The cross tube at the end of a grapple's piston rod takes the cylinder's whole force, 62 kN pushing and 46 kN pulling, onto a 34.92 mm pin.

From the middle outwards on each side: the 32 mm rod is welded on at the centre, a link boss begins at 63.5 mm and rubs on the tube's end, and the pin is held in a jaw plate centred at 99 mm. The rod's end is milled to fit a 52 mm outside diameter.

Bearings are our standard bronze bushes, 35 × 39 × 30 mm long. One M8 x 1 nipple must feed the tube. The joint swings at every grip, in mud, with daily greasing. We build 300 a year.

The tube is 126 mm long, which leaves 0.5 mm of float to each link boss. Two bushes carry 62,000 / (2 × 35 × 30) = 30 MPa.

Their place is a compromise. Near the ends they would spare the pin but bend the tube more; near the middle the reverse. I set them at 40 mm from the centre. The pin then sees 31 kN × 59 mm, about 440 MPa, which calls for heat-treated alloy steel. The tube sees about 31 kN × 32 mm = 1 kNm, or 94 MPa, so weldable S355 is enough.

The 39 mm seats are blind and stop 24 mm from the middle. Between them the bore is 36 mm, which keeps an 8 mm wall under the rod's seam. The nipple hole is at mid-length and feeds both bushes from between. The tube is turned, and its seats are reamed in line after welding.

CAD program (CadQuery, mm):

```python
"""Rod eye. It keeps the tube's full wall under the rod."""

import cadquery as cq

LEAD_IN = 0.5
BUSH_D = 39
BUSH_L = 30
EYE_D = 52
ROD_EYE_L = 126
ROD_BUSH_AT = 40                            # the rod eye's bushes lie deep, so that eye and pin share the bending
TUBE_BORE = 36
ROD_EYE_SEAT = ROD_BUSH_AT - BUSH_L / 2 - 1
DRILL_POINT = 0.3                           # a drill's cone, in diameters
NIPPLE_THREAD = 8


def half_section(points):
    """What is revolved about z, from points (diameter, z)."""
    return cq.Workplane("XZ").polyline([(d / 2, z) for d, z in points]).close()


def blind_seat(end, floor):
    """A seat in the end of a tube, from its lead-in down to the tube's own bore."""
    return [(BUSH_D + 2 * LEAD_IN, end), (BUSH_D, end - LEAD_IN), (BUSH_D, floor), (TUBE_BORE, floor - DRILL_POINT * (BUSH_D - TUBE_BORE))]


def both_ends(end):
    return half_section(end + [(d, -z) for d, z in reversed(end)])


end = ROD_EYE_L / 2
seat = blind_seat(end, ROD_EYE_SEAT)
tube = both_ends([(EYE_D, end - LEAD_IN), (EYE_D - 2 * LEAD_IN, end), *seat]).revolve(360, (0, 0), (0, 1))
nipple = cq.Workplane("YZ").circle(NIPPLE_THREAD / 2).extrude(EYE_D)

result = tube.cut(nipple)
```
